- Seals a steel connector plate against the milled rear face of a robot's cast base, against grinding dust and splashes.
- Datum: the middle of the face's lower edge. All sizes in mm.
- Plate: 192 wide from 4 to 114 high, with a tower 136 wide up to 164.
- Opening in the base: 156 wide from 22 to 96 high, with a tower 118 wide up to 146; corner radius 8.
- Eight M5 screws: 87 to either side at heights 14 and 105, 58 to either side at 155, and 30 to either side at 14.
- The plate comes off when the encoder battery is changed, and the seal must survive that.
- Oil mist. One to a robot, 1,500 a year.

A flat ring between two flat faces is enough for dust and splashes, and it lifts off whole when the plate is opened. It is cut from 1 mm NBR, which stands the oil mist. The screws are tightened lightly and squeeze it to no less than 0.9 mm. Solid rubber keeps its volume: at 0.9 mm the 17 mm band spreads 0.9 mm to each side, but at 0.8 mm it would spread 2.1 mm and come out past the plate.

The outer edge stays 1 mm inside the plate, so no rubber shows or gets pinched. The inner edge follows the opening, so nothing hangs into the box where leads could pull on it. That gives a band 17 mm wide along the bottom, top and lower sides, and 8 mm at the tower's sides, where there are no screws.

The 5.5 mm holes leave at least 5 mm of rubber all round, so they don't tear when the plate is taken off. The outline, the opening and all eight holes come from one stroke of a steel-rule die, a cheap tool at 1,500 a year.

The part in FreeCAD (millimetres):

```python
"""Connector gasket."""

import math

import FreeCAD as App
import Part
from FreeCAD import Vector

GASKET_T = 1
CLEAR = {3: 3.4, 4: 4.5, 5: 5.5, 6: 6.6, 8: 9, 10: 11}
BOX_W = 200
BOX_TOP = 118
TOWER_W = 144
TOWER_TOP = 168
PANEL_SCREWS = [(side * y, z) for side in (-1, 1) for y, z in ((87, 14), (87, 105), (58, 155), (30, 14))]


def mirrored(half):
    return half + [(-x, y, r) for x, y, r in reversed(half)]


def outline(corners):
    """A face from (x, y, radius) corners, all of them square."""
    points = [Vector(x, y, 0) for x, y, r in corners]
    arcs = []
    for i, (x, y, r) in enumerate(corners):
        p = points[i]
        back = (points[i - 1] - p).normalize()
        ahead = (points[(i + 1) % len(points)] - p).normalize()
        middle = p + (back + ahead) * (r * (1 - math.sqrt(0.5)))
        arcs.append((p + back * r, middle, p + ahead * r))
    edges = []
    for i, (start, middle, end) in enumerate(arcs):
        edges.append(Part.LineSegment(arcs[i - 1][2], start).toShape())
        edges.append(Part.Arc(start, middle, end).toShape())
    return Part.Face(Part.Wire(edges))


def panel_outline(inset, r, tower_inset=None):
    tower = TOWER_W / 2 - (tower_inset or inset)
    return mirrored([(BOX_W / 2 - inset, inset, r), (BOX_W / 2 - inset, BOX_TOP - inset, r), (tower, BOX_TOP - inset, r), (tower, TOWER_TOP - inset, r)])


PANEL_OPENING = panel_outline(22, 8, 13)


def make_connector_gasket():
    up = Vector(0, 0, GASKET_T)
    gasket = outline(panel_outline(5, 6)).extrude(up)
    gasket = gasket.cut(outline(PANEL_OPENING).extrude(up))
    for x, y in PANEL_SCREWS:
        gasket = gasket.cut(Part.makeCylinder(CLEAR[5] / 2, GASKET_T, Vector(x, y, 0)))
    return gasket


result = make_connector_gasket()
Part.show(result)
```
